We need the small front wheel of a robotic mower that works on lawns, paths and kerbs in all weathers.

It turns on two sealed ball bearings, 8 × 22 × 7 mm. A sleeve 18 mm long keeps their inner rings apart, centred in the wheel, and an 8 mm pin carries the stack in a steel fork, with a washer 0.8 mm thick and 12 mm across between each leg and the inner ring beside it. The fork's legs are 34 mm apart inside. The pin's 40 mm shoulder keeps them so, which leaves the stack 0.4 mm of end play. The axis rides 42 mm above the ground, and nothing stands closer to it than 48 mm in front or above.

Up to 85 N rests on one wheel, with knocks on top, and the castor scrubs sideways as the mower turns. The wheel shouldn't mark the turf or pack with grass on its outer side. Bearings are pushed in by hand press. Two per mower make 8,000 a year.

The load is small but the wheel scrapes over paths and kerbs, so I mould it in PA12, which is tough and wears slowly. No separate tyre is needed, as nothing drives this wheel.

It is 84 mm across and 28 mm wide, which leaves 3 mm to each leg of the fork. A 3 mm web closes the outer side, so grass finds nothing to hold. The other side is open, with six ribs from hub to rim, and lets the mould form thin, even walls. The outer edge has a 7 mm radius so that it slides over turf when the castor swings. The castor swings both ways, though, and a square corner on the rim's open side would cut the turf. That edge has a 2 mm radius, which leaves 0.9 mm of the 2.9 mm rim flat.

The hub is 32 mm long. A bearing seat at each end stops at a shoulder, and the shoulders are 18 mm apart, to match the sleeve. The drafted seats are slightly wide for the bearings. Eight small ribs in each stand 0.1 mm into the ring and grip it without a machined bore. They have to grip in the wet too, when nylon swells and the seat opens. PA6 would grow by about 0.7% in damp air and 2% when soaked, which opens a 22 mm seat by 0.15 to 0.45 mm, and the ribs have only 0.2 mm across to give. That leaves 0.05 mm in damp air, but in a soaked wheel the bearings would sit loose and wear their seats. PA12 grows by no more than about 0.5%, or 0.11 mm here, so that 0.09 mm across is left in the wet. Ribs that stood only 0.04 mm into the ring, or 0.08 mm across, would let go even in PA12.

The model, in FreeCAD:

```python
"""Castor wheel. Smooth on its outer side, ribbed on the other; it runs on two sealed 608 bearings.
It is drawn lying down: z runs along the axle, from the wheel's middle toward its outer side."""

import math
import FreeCAD as App
import Part
from FreeCAD import Vector

DRAFT = math.tan(math.radians(1))


def polar(r, angle):
    return r * math.cos(math.radians(angle)), r * math.sin(math.radians(angle))


def circle_of(r, count, start=0):
    return [polar(r, start + 360 * k / count) for k in range(count)]


def outline(points):
    """A closed line through corners (radius, z) or (radius, z, rounding)."""
    corners = [Vector(p[0], 0, p[1]) for p in points]
    ends = []
    for k, c in enumerate(corners):
        if len(points[k]) < 3:
            ends.append((c,))
            continue
        r = points[k][2]
        a = (c - corners[k - 1]).normalize()
        b = (corners[(k + 1) % len(corners)] - c).normalize()
        turn = a.getAngle(b)
        reach = r * math.tan(turn / 2)
        middle = c + (b - a).normalize() * (r / math.cos(turn / 2) - r)
        ends.append((c - a * reach, middle, c + b * reach))
    edges = []
    for end, following in zip(ends, ends[1:] + ends[:1]):
        if len(end) > 1:
            edges.append(Part.Arc(*end).toShape())
        edges.append(Part.LineSegment(end[-1], following[0]).toShape())
    return Part.Wire(edges)


def rib(r0, r1, angle, root, tip, thick=2.2):
    """A rib from radius r0 to r1 at an angle in plan, reaching down from z = root to z = tip."""
    length, height = r1 - r0, root - tip
    lean = height * DRAFT * 0.6
    wedge = Part.makeWedge(0, 0, -thick / 2, lean - thick / 2, lean,
                           length, height, thick / 2, thick / 2 - lean, length - lean)
    wedge.Placement = App.Placement(Vector(r0, 0, root), App.Rotation(Vector(1, 0, 0), -90))
    return wedge.rotated(Vector(0, 0, 0), Vector(0, 0, 1), angle)


def section(points):
    """Half of a round piece's section, (radius, z), ready to revolve about z."""
    return Part.Face(outline(points))


def crush_ribs(z0, z1):
    """Eight ribs in a drafted bore, which stand 0.1 into a 608 bearing's ring and still grip it when the PA12 has swollen in the wet."""
    return [Part.makeCylinder(1, z1 - z0, Vector(x, y, z0)) for x, y in circle_of(11.9, 8, 22.5)]


CASTOR_R = 42
CASTOR_W = 28
CASTOR_SPACER = (8.2, 12, 18)
CASTOR_HUB = CASTOR_SPACER[2] / 2 + 7

half, hub, seat = CASTOR_W / 2, CASTOR_HUB, CASTOR_HUB - 7

wheel = section(((11.25, -hub), (13.6, -hub), (14.1, half - 3, 1), (CASTOR_R - 3.3, half - 3, 4),
                 (CASTOR_R - 2.9, -half), (CASTOR_R, -half, 2), (CASTOR_R - 0.3, half, 7), (14.4, half), (14, hub),
                 (11.25, hub), (11.15, seat), (10.1, seat), (9.9, -seat), (11.15, -seat)))
wheel = wheel.revolve(Vector(0, 0, 0), Vector(0, 0, 1), 360)

limit = Part.makeCone(CASTOR_R - 1.5, CASTOR_R - 3.5, CASTOR_W, Vector(0, 0, -half))
ribs = [rib(12.6, CASTOR_R - 2, a, half - 2, 2 - half, 2).common(limit) for a in range(0, 360, 60)]
wheel = wheel.multiFuse(ribs).removeSplitter()

wheel = wheel.multiFuse(crush_ribs(0.3 - hub, -seat) + crush_ribs(seat, hub - 0.3)).removeSplitter()

result = wheel
Part.show(result)
```
